- Carries a camera's tilt motor at the side of the head and hangs from a turning pan beam.
- Datum: where the pan (z) and tilt (x) axes cross.
- Pan beam: underside at z = 66.5, ending at x = 65, with M2.5 countersunk screws from above at x = 61, y = ±5.
- Tilt motor: 35 mm diameter, from x = 52 (turning face) to 68 (fixed face); four M2.5 threads on a 20 mm circle in the fixed face. Cables leave its hollow shaft through a 9 mm bush.
- The turning yoke, x = 47 to 52, is a 35 mm disc with a 20 mm wide leg hanging down and 5 mm fillets between the two. It needs ±90° and a firm stop just beyond.
- Looms cross from the inner to the outer side at z = 50, through a grommet for a 6 mm hole in a 1.5 mm panel.
- Load: up to 6 N at x = -15.
- Spray and vibration. 150 a year.

Motor cup, arm and tilt stops must stay in line, so they are one piece, milled from 6061.

The cup is 39 mm outside and 36.6 mm inside, which leaves the motor 0.8 mm all round. That narrow gap keeps most spray out while the rotor turns. Its 2 mm floor takes the four motor screws and the bush.

From the cup a bar 18 mm wide and 8 mm thick rises to the pan beam, where two M2.5 threads go 7 mm into its end. The load acts 76 mm inboard and gives 456 N mm. Even where the cable channel leaves two 4 x 8 mm legs, that is about 5 MPa, so the bar is sized for stiffness.

The channel is 10 mm wide and open outward. It leaves a 1.5 mm web, the panel that the grommet needs.

The cup's upper rim runs on to x = 50 as a hood, 2 mm over the yoke. The hood ends at z = 11. At 90° the yoke's leg reaches z = 10, and its fillet z = 10.5 at the hood's inner corner, so it stops slightly later, at about 93°.

The part in build123d (millimetres):

```python
"""Side arm."""

import math
from build123d import *

CUT = Mode.SUBTRACT


def on_circle(d, count=4, start=45):
    return [(d / 2 * math.cos(a), d / 2 * math.sin(a)) for a in (math.radians(start + 360 * k / count) for k in range(count))]


CLEAR = {2: 2.4, 2.5: 2.9, 3: 3.4}
GROMMET_S = 6
DRIVE_H = 16
DRIVE_SCREWS, WAY_D = on_circle(20), 9
PAN_Z = 74
PAN_BEAM_T = 7.5
CAN_D, CAN_BORE, CAN_FLOOR = 39, 36.6, 2  # the cup over the motor
TILT_STOP_X, TILT_STOP_Z = 50, 11
SIDE_X, SIDE_W, SIDE_TOP, SIDE_TAP = (57, 65), 18, PAN_Z - PAN_BEAM_T, 7
SIDE_SCREWS = [(sum(SIDE_X) / 2, y) for y in (-5, 5)]
SIDE_WAY_Z, SIDE_WEB, SIDE_CHANNEL_W = 50, 1.5, 10
TILT_X = 52
CAN_END = TILT_X + DRIVE_H + CAN_FLOOR


def block(x, y, z, mode=Mode.ADD):
    """A box between limits; a single number is a width about the middle."""
    (x0, x1), (y0, y1), (z0, z1) = (sorted(v) if isinstance(v, tuple) else (-v / 2, v / 2) for v in (x, y, z))
    add(Solid.make_box(x1 - x0, y1 - y0, z1 - z0, Plane((x0, y0, z0))), mode=mode)


def bosses(points, d, z0, z1, plane=Plane.XY, mode=Mode.ADD):
    """Cylinders square to a plane, from z0 to z1."""
    add([Solid.make_cylinder(d / 2, abs(z1 - z0), Plane(plane.from_local_coords((*p, min(z0, z1))), plane.x_dir, plane.z_dir)) for p in points], mode=mode)


def holes(points, d, z0, z1, plane=Plane.XY):
    bosses(points, d, z0, z1, plane, CUT)


CENTRE = [(0, 0)]
ALONG_X = Plane.YZ  # points are (y, z), heights are x

with BuildPart() as arm:
    with BuildSketch(Plane.YZ.offset(SIDE_X[0])) as side:
        Circle(CAN_D / 2)
        Rectangle(SIDE_W, SIDE_TOP, align=(Align.CENTER, Align.MIN))
        fillet(side.vertices().filter_by(lambda v: 1 < v.Y < CAN_D / 2), 5)
    extrude(amount=SIDE_X[1] - SIDE_X[0])
    bosses(CENTRE, CAN_D, TILT_STOP_X, CAN_END, ALONG_X)
    holes(CENTRE, CAN_BORE, TILT_STOP_X, CAN_END - CAN_FLOOR, ALONG_X)
    block((TILT_STOP_X, TILT_X + 1), 2 * CAN_D, (-CAN_D, TILT_STOP_Z), CUT)  # leaves a hood whose ends stop the yoke
    holes(CENTRE, WAY_D, TILT_X, CAN_END, ALONG_X)
    holes(DRIVE_SCREWS, CLEAR[2.5], TILT_X, CAN_END, ALONG_X)
    with BuildSketch(Plane.YZ.offset(SIDE_X[0] + SIDE_WEB)), Locations((0, SIDE_WAY_Z - 5)):  # cable channel
        SlotCenterToCenter(10, SIDE_CHANNEL_W, rotation=90)
    extrude(amount=10, mode=CUT)
    holes([(0, SIDE_WAY_Z)], GROMMET_S, *SIDE_X, ALONG_X)
    holes(SIDE_SCREWS, 2.5, SIDE_TOP - SIDE_TAP, SIDE_TOP)

result = arm.part
```
